A hand coffee mill needs its turning burr. Heights are from the lower edge of the fixed ring round it, at the normal setting.

- The ring's hollow is a cone at 25 degrees to the axis, radius 24.58 mm at height 0, narrowing upward to a mouth of 18.4 mm radius. It has 42 fine teeth, and eight breaker notches at the mouth.
- Raised 1.25 mm, the burr should just touch the ring.
- The spindle comes from below. Its square head, 16 mm with 2 mm corners, lies from -2.5 to 1 mm. A ground seat of 12.02 mm follows up to 14 mm, then an 11.94 mm journal.
- A spring, 12.6 mm inside and 15.2 mm outside, presses on its top face at 18 mm.
- Beans drop in over an edge at 22.5 mm and mustn't be thrown back.
- Turns clockwise from above; 3 N m, 10 N m in a jam.
- 20,000 a year, for ten years' daily use.

The ring fixes the cone: 25 degrees, with a radius of 24.58 - 1.25 × tan 25° = 24 mm at the outlet. The burr then touches after 1.25 mm of lift.

It does two jobs. At the top, five ribs swept back by 35 degrees take whole beans. Their roots lie at 9.5 mm radius, which leaves a mouth of about 9 mm. They end at 18 mm, 4.5 mm below the feeding edge. Further down, 40 saw teeth shear the pieces against the ring's 42, and fade to 0.35 mm deep at the outlet.

All of this draws along the axis, so the burr is pressed from steel powder in one go, sintered and hardened for wear.

The 12 mm bore grips the seat by 0.02 mm and centres the burr. A 16.1 mm square socket, 3.5 mm deep, takes the spindle's head, so a jam can't turn the press fit. Bore and tooth lands are ground true to each other.

CAD program (CadQuery, mm):

```python
"""Runner."""

from math import cos, radians, sin, tan
import cadquery as cq

BORE_D = 12
RUNNER_R, RUNNER_H, SKIRT_H, BURR_ANGLE = 24, 18, 2.5, 25  # the shell has the same angle
SHELL_H = 19
RUNNER_TEETH = 40
TOOTH_TWIST = 10
TOOTH_FLANK = 28
BAND_H = 5
TOOTH_ROOTS, TOOTH_CRESTS = (0.35, 0.8, 1.8), (-0.25, -0.25, 0.7)  # back from the cone as pressed: at outlet, band and top
RIBS, RIB_ROOT, RIB_SWEEP, RIB_FALL, RIB_BACK = 5, 9.5, 35, 45, -80  # a mouth of 9 to 11.5 takes a whole bean
ROOT_ROUND = 1
HEAD_H = 3.5
HEAD_ROUND = 2
SOCKET = 16.1
SEAT_Z, SLOPE = HEAD_H - SKIRT_H, tan(radians(BURR_ANGLE))


def polar(r, angle):
    return r * cos(radians(angle)), r * sin(radians(angle))


def turned(*points):
    """A solid of revolution about Z through (radius, height) points."""
    return cq.Workplane("XZ").polyline(points).close().revolve(360, (0, 0), (0, 1))


def crest_cone(r):
    """The cone that a burr is ground to, with radius r at the outlet."""
    return turned((0, -SKIRT_H), (r + SKIRT_H * SLOPE, -SKIRT_H), (r - SHELL_H * SLOPE, SHELL_H), (0, SHELL_H))


def toothed_cone(r, height, teeth, way):
    """A cone of saw teeth that fade toward the outlet. way: 1 for the shell's hollow, -1 for the runner; their steep flanks meet and shear downward."""
    sections = []
    for z, high, low in zip((0, BAND_H, height), TOOTH_CRESTS, TOOTH_ROOTS):
        crest = cq.Vector(*polar(r - z * SLOPE + way * high, way * TOOTH_TWIST * z / height))
        root = crest + cq.Vector(1, tan(radians(TOOTH_FLANK))) * (way * (low - high))
        points = []
        for k in range(teeth):
            c, s = polar(1, k * 360 / teeth)
            points += [(p.x * c - p.y * s, p.x * s + p.y * c, z) for p in (crest, root)[::way]]
        sections.append(cq.Wire.makePolygon(points, close=True))
    return cq.Workplane(obj=cq.Solid.makeLoft(sections, True))


def runner_body():
    """The outside of the runner as pressed. Each rib drives with an upright flank that is swept back, over a steep floor."""
    run = cq.Vector(*polar(cos(radians(RIB_FALL)), RIB_SWEEP), -sin(radians(RIB_FALL)))
    corners = [(0, 0), polar(RUNNER_R, RIB_BACK), polar(RUNNER_R, RIB_SWEEP)]
    vee = cq.Face.makeFromWires(cq.Wire.makePolygon([(RIB_ROOT + x, y, RUNNER_H) for x, y in corners], close=True))
    vee = vee.fillet2D(ROOT_ROUND, [min(vee.Vertices(), key=lambda v: v.X)])
    pocket = cq.Workplane(obj=cq.Solid.extrudeLinear(vee, run * RUNNER_R))

    body = toothed_cone(RUNNER_R, RUNNER_H, RUNNER_TEETH, -1)
    body = body.faces("<Z").wires().toPending().extrude(-SKIRT_H)
    for k in range(RIBS):
        body = body.cut(pocket.rotate((0, 0, 0), (0, 0, 1), k * 360 / RIBS))
    return body


def square_head(size):
    return (
        cq.Workplane("XY", origin=(0, 0, SEAT_Z))
        .rect(size, size)
        .extrude(-HEAD_H)
        .edges("|Z")
        .fillet(HEAD_ROUND)
    )


bore = cq.Workplane("XY", origin=(0, 0, -SKIRT_H)).circle(BORE_D / 2).extrude(SKIRT_H + RUNNER_H)

result = runner_body().intersect(crest_cone(RUNNER_R)).cut(square_head(SOCKET)).cut(bore)
```
